- Swinging handle of a pluggable transceiver: a finger turns it down 90°, which releases the latch, then pulls the module out with up to 12.5 N.
- Datum: x rearward from the cage stop, y from the centreline, z from the shell's underside; mm.
- Hinge axis: x −5.4, z −0.1, in two seats of 1.15 bore at y ±3.35 to ±5.3. Between them a rib, its lower front edge at x −4.49, z −1.1, stops the crank at 90°.
- Nose to fold round: x −7.6 to 0, 13.6 wide, z 0.65 to 8.4. A finger scoop, of radius 1.9 about x −7.9, z 8.3, takes away its top front edge over the full width; the shut handle's legs rest on the scoop's lower edge. Its fibre port, y 0.78 to 5.47, must stay open from the front.
- Latch plate: top at z −1.01, 6.2 wide, pivot at x −2.1, z −0.6. It must tilt 12° and hold the handle open with its spring.
- A plastic grip, 10.6 long, goes on the top bar, centred at x −4.5, z 9.6. It must spring 0.25 over a ridge.
- Limits: 10 ahead of the stop, 14 wide.
- Quantity: 200,000 a year.

Handle, hinge pin, crank and detent spring can all be one length of wire. It is stainless spring steel, 1.0 thick, bent on a wire former with a single radius of 1.2.

The legs stand at y ±6.3, which leaves the port open and keeps the width at 13.6. They pass in front of the nose, 8.8 ahead of the stop, and lean back over it to the grip.

Between the seats the wire steps out into a 1.1 crank, 22° below level when shut. Over 90° it falls 0.61 at 2.9 from the latch's pivot: 12°. It ends 10° past dead centre, so the latch's spring holds the handle open.

Both wire ends meet inside the grip, 0.6 apart, and stand slightly out of line so that the grip can't turn.

In a 12.5 N pull each leg carries 6.25 N, 3.15 inward and 3.8 above its axis, so 4.9 off: 6.25 × 4.9 / 0.098 gives about 310 MPa, within spring wire's strength.

CAD program (FreeCAD, mm):

```python
"""Bail."""

from math import cos, radians, sin, tan
import FreeCAD as App
import Part
from FreeCAD import Vector

NOSE_X = -7.6
SCOOP_AT, SCOOP_R = (-7.9, 8.3), 1.9
WIRE = 1.0
WIRE_R = 1.2
LEAN = 2
BAIL_X, BAIL_Y, BAIL_Z, BAIL_TOP, KNEE_Z = -5.4, 6.3, -0.1, (-4.5, 9.6), 8.4
CRANK, CRANK_ANGLE, CRANK_Y, JOURNAL_Y = 1.1, 22, 1.4, 3.0
TIP_Y, TIP_SKEW = 0.3, 0.1  # the wire's ends stand out of line, so that the grip can't turn


def bail_corners():
    """The wire's corners about its hinge, from one end inside the grip round to the other. The legs lean, and stop on the scoop's edge."""
    top = (BAIL_TOP[0] - BAIL_X, BAIL_TOP[1] - BAIL_Z)
    leg = [(NOSE_X - WIRE / 2 - BAIL_X + (z - SCOOP_AT[1] + SCOOP_R) * tan(radians(LEAN)), BAIL_Y, z - BAIL_Z) for z in (KNEE_Z, BAIL_Z)]
    half = [(top[0] + TIP_SKEW, TIP_Y, top[1] + TIP_SKEW), (top[0], BAIL_Y, top[1]), *leg, (0, BAIL_Y, 0), (0, JOURNAL_Y, 0),
            (-CRANK * cos(radians(CRANK_ANGLE)), CRANK_Y, -CRANK * sin(radians(CRANK_ANGLE)))]
    return half + [(x, -y, z) for x, y, z in half[::-1]]


def rounded_wire(points, radius):
    """An open wire through the points, with its corners rounded."""
    edges = []
    start = points[0]
    for before, corner, after in zip(points, points[1:], points[2:]):
        u = (before - corner).normalize()
        v = (after - corner).normalize()
        half_angle = u.getAngle(v) / 2
        setback = radius / tan(half_angle)
        inward = (u + v).normalize()
        arc_start = corner + u * setback
        arc_mid = corner + inward * (radius / sin(half_angle) - radius)
        arc_end = corner + v * setback
        edges.append(Part.LineSegment(start, arc_start).toShape())
        edges.append(Part.Arc(arc_start, arc_mid, arc_end).toShape())
        start = arc_end
    edges.append(Part.LineSegment(start, points[-1]).toShape())
    return Part.Wire(edges)


corners = [Vector(*p) for p in bail_corners()]
wire = rounded_wire(corners, WIRE_R)

profile = Part.Wire([Part.makeCircle(WIRE / 2, corners[0], corners[1] - corners[0])])
result = wire.makePipeShell([profile], True, False, 1)
Part.show(result)
```
